Six of these in series make one phase of a 24 V hub motor, which must give 3 N m continuous and 6 N m peak from a driver limited to 16 A, and reach 400 rpm. The coil sits on a stator tooth 4.5 wide and 26 long, lined with 0.2 film; end insulators add 1.2 at each end, with 0.8 mm corners. Along the tooth it has from 19 to 31.6 from the motor's axis, and the next teeth stand at 20 degrees. A board lies 4.3 above the near stack face; both wire ends must leave on the far side, where they meet the sleeved links, 1.4 thick, that join the coils and lie on the coil heads. The gap field is 1.1 T peak at radius 33.75, with a winding factor of 0.945. The winding may reach 120 °C. Yearly need: 216,000.

The number of turns is caught between current and speed. With 26, a phase has 156 turns and gives 1.5 × 2 × 156 × 0.945 × 1.1 × 0.03375 × 0.026 = 0.43 N m for each ampere, so 6 N m needs about 14 A. The back EMF at 400 rpm is about 20.8 V. More turns would use up what is left of the 24.

The conductor is 0.8 mm copper, 0.85 over its 180 °C enamel, wound straight on the tooth. Slots widen outward, so the layers differ: the first runs outward with 27 passes through the slots, the second comes back with 18, and the third has 7 where there is most room. In the slots the layers nest, which keeps neighbouring coils apart. Over the ends they cross and stack to 3.75 above the steel, below the board.

The 52 passes are an even number, so both tails come out on the far side.

CAD program (CadQuery, mm):

```python
"""Coil. Both tails stand out on the far side.

The motor's axis is z, and z = 0 is the middle of the stack: its near face lies at +13, its far face at -13.
"""

import math
import cadquery as cq

LAMINATION_T = 0.5
LAMINATIONS = 52  # with the end lamination
STACK_Z = LAMINATIONS * LAMINATION_T / 2
TOOTH_W = 4.5
LINER_T = 0.2
CROWN_H = 1.2
CROWN_CORNER_R = 0.8
COPPER_D = 0.8
WIRE_D = 0.85  # over the enamel, IEC 60317 grade 1, 180 C
NESTING = WIRE_D * math.sqrt(3) / 2  # from layer to layer in the slots; over the ends the layers cross
WIRE_BED = TOOTH_W + 2 * LINER_T + 0.04
COIL_FROM = 19.5
COIL_LEGS = (27, 18, 7)  # straight runs through the slots, in each layer
COIL_BED_Z = STACK_Z + CROWN_H
LINK_D = 1.4
LINK_SLOPE = 0.25  # they rise outward with the layers


def coil_runs():
    """Each straight run of the wire beside the tooth on +x, as x, y and its layer: outward, back, and outward again where the slot is widest."""
    first, second, third = COIL_LEGS
    steps = [(k, 0) for k in range(first)] + [(first, 1)] + [(first - 1 - k, 1) for k in range(1, second)] + [(first - 1 - third + k, 2) for k in range(third)]
    return [(COIL_FROM + step * WIRE_D / 2, -(-1) ** k * ((WIRE_BED + WIRE_D) / 2 + layer * NESTING), layer) for k, (step, layer) in enumerate(steps)]


def link_z(radius):
    """The middle of a link that lies on the far coil heads."""
    return -COIL_BED_Z - LINK_D / 2 - min(WIRE_D + LINK_SLOPE * (radius - COIL_FROM), len(COIL_LEGS) * WIRE_D)


def coil_crossings():
    """Each pass of the wire over an end of the tooth, near and far in turn: the runs that it joins, its height and the radius of its corners."""
    runs, crossings = coil_runs(), []
    for k, ((x, y, layer), (next_x, next_y, next_layer)) in enumerate(zip(runs, runs[1:])):
        over = next_layer if next_x - x > 2 * WIRE_D else layer  # the wire slants over the second layer to begin the third
        radius = CROWN_CORNER_R + WIRE_D / 2 + (layer * NESTING if layer == next_layer else 0)
        crossings.append((cq.Vector(x, y, 0), cq.Vector(next_x, next_y, 0), (-1) ** k * (COIL_BED_Z + (over + 0.5) * WIRE_D), radius))
    return crossings


def coil_corner(run, other, top, radius):
    """The four poles of the quarter turn from a run to the crossing; in a close-wound layer it takes half of the lead."""
    lead = cq.Vector((other.x - run.x) / 2, 0, 0) if abs(other.x - run.x) < 2 * WIRE_D else cq.Vector(0, 0, 0)
    across, up = (other - run - lead * 2).normalized() * radius, cq.Vector(0, 0, math.copysign(radius, top))
    knee = run + cq.Vector(0, 0, top)
    return [knee - up, knee - up * 0.45, knee + lead + across * 0.45, knee + lead + across]


start, finish = [cq.Vector(x, y, link_z(x)) for x, y, _ in (coil_runs()[0], coil_runs()[-1])]

way = []
behind = start
for run, other, top, radius in coil_crossings():
    for corner in (coil_corner(run, other, top, radius), coil_corner(other, run, top, radius)[::-1]):
        way += [cq.Edge.makeLine(behind, corner[0]), cq.Edge.makeBezier(corner)]
        behind = corner[-1]
way.append(cq.Edge.makeLine(behind, finish))

# with less than its full enamel, so that the turns stay apart
coil = (
    cq.Workplane("XY", origin=start.toTuple())
    .circle((COPPER_D + WIRE_D) / 4)
    .sweep(cq.Wire.assembleEdges(way), transition="transformed")
)

result = coil
```
